Below the hull of a towed underwater vehicle, a curved wing must be held at a fixed angle; at 8 knots it pulls down with 2.5 kN, and with 310 Nm of roll if one half loses its lift. From the hull's axis and a station midway along the wing, the hull's two forks, from 228 to 128 mm ahead and 80 to 180 mm aft, have 20.4 mm slots, 70 mm down and milled to suit the plate, with M8 cross bolts 84 mm down at 192 and 146 mm ahead and 98 and 160 mm aft; the wing's hollow upper face has a radius of 680 mm about a point 113 mm ahead and 466 mm up, and runs from 196 mm ahead to 196 mm aft. Two angle feet on the wing take ten M6 bolts on a 653 mm radius about that point, 3 degrees apart, from 3.5 degrees ahead of its vertical to 23.5 degrees aft; a zinc anode with an M6 screw must go on the starboard face. Five a year, for sea water.

A flat plate does the whole job, so I cut it from 20 mm 6061-T6, which fills the fork slots with 0.4 mm of play, and paint takes most of that. Rolled plate can be off by more than 0.4 mm, so the slots are milled to the plate in hand. Roll is the hard case. At the fork bolts about 148 mm of the plate's length sits in the forks, holes not counted, and 310 Nm makes 310,000 / (148 x 20²/6) = 31 MPa.

The lower edge follows the wing at a radius of 679.6 mm, and the upper edge stands 0.4 mm off the slots' floors. The bolts then carry the load, and neither edge has to be fitted.

The plate runs from 212 mm ahead at the root to 190 mm aft, nearly the wing's whole chord, which gives room for all ten foot bolts. Its leading edge is milled to 8 mm radii to part the water. The anode's thread is 15 mm deep and stays blind in the plate, 110 mm below the axis, clear of feet and forks.

The model, in CadQuery:

```python
"""Lower strut."""

import math
import cadquery as cq

CLEAR = {3: 3.4, 4: 4.5, 6: 6.6, 8: 9, 10: 11, 12: 13}  # clearance holes
ANODE_SCREW, ANODE_TAP_DEPTH = (6, 25), 15
STRUT_ANODE_Y, STRUT_ANODE_Z = 0, 110
WING_R = 680
INCIDENCE = 10
WING_Y, LOWER_WING_Z = 5, -204
STRUT_T, STRUT_NOSE_R, STRUT_GAP = 20, 8, 0.4
STRUT_ROOT_FRONT_Y, STRUT_TIP_FRONT_Y, STRUT_REAR_Y = -212, -198, 190
FOOT_BOLT, FOOT_ROW = (6, 45), 27  # the thread runs on through the lock nut's nylon ring, on the starboard side
FOOT_BOLT_ANGLES = [3 * (k - 4.5) for k in range(10)]
FORK_ROOT_Z = 70
FORK_BOLT, FORK_BOLT_Z = (8, 65), 84
FRONT_FORK_YS, REAR_FORK_YS = (-192, -146), (98, 160)


def polar(radius, angle):
    return radius * math.cos(math.radians(angle)), radius * math.sin(math.radians(angle))


def wing_centre(wing_z):
    """Station and height of the line about which a wing is rolled."""
    y, z = polar(WING_R, 90 + INCIDENCE)
    return WING_Y + y, wing_z + z


def on_camber(wing_z, radius, angle):
    """Station and height of a point that lies at an angle from a wing's mid-chord."""
    (y, z), (dy, dz) = wing_centre(wing_z), polar(radius, INCIDENCE + angle - 90)
    return y + dy, z + dz


def camber_height(wing_z, radius, y):
    centre_y, centre_z = wing_centre(wing_z)
    return centre_z - math.sqrt(radius**2 - (y - centre_y) ** 2)


LOWER_ROW_R = WING_R - FOOT_ROW
STRUT_ROOT_Z = FORK_ROOT_Z + STRUT_GAP

radius = WING_R - STRUT_GAP
root = (STRUT_ROOT_FRONT_Y, -STRUT_ROOT_Z)
tip = (STRUT_TIP_FRONT_Y, camber_height(LOWER_WING_Z, radius, STRUT_TIP_FRONT_Y))
rear = (STRUT_REAR_Y, camber_height(LOWER_WING_Z, radius, STRUT_REAR_Y))

# Holes by their diameter.
holes = {
    CLEAR[FOOT_BOLT[0]]: [on_camber(LOWER_WING_Z, LOWER_ROW_R, a) for a in FOOT_BOLT_ANGLES],
    CLEAR[FORK_BOLT[0]]: [(y, -FORK_BOLT_Z) for y in FRONT_FORK_YS + REAR_FORK_YS],
}

plate = (
    cq.Workplane("YZ")
    .moveTo(*tip)
    .lineTo(*root)
    .lineTo(STRUT_REAR_Y, -STRUT_ROOT_Z)
    .lineTo(*rear)
    .threePointArc(on_camber(LOWER_WING_Z, radius, 0), tip)
    .close()
    .extrude(STRUT_T / 2, both=True)
)

# the rounding of the straight leading edge
plate = plate.faces("<Y").edges("not |X").fillet(STRUT_NOSE_R)

for d, places in holes.items():
    plate = plate.cut(cq.Workplane("YZ").pushPoints(places).circle(d / 2).extrude(STRUT_T, both=True))

# The anode's seat, on the starboard face.
anode_hole = (
    cq.Workplane("YZ", origin=(-STRUT_T / 2, STRUT_ANODE_Y, -STRUT_ANODE_Z))
    .circle(ANODE_SCREW[0] / 2)
    .extrude(ANODE_TAP_DEPTH)
)

result = plate.cut(anode_hole)
```
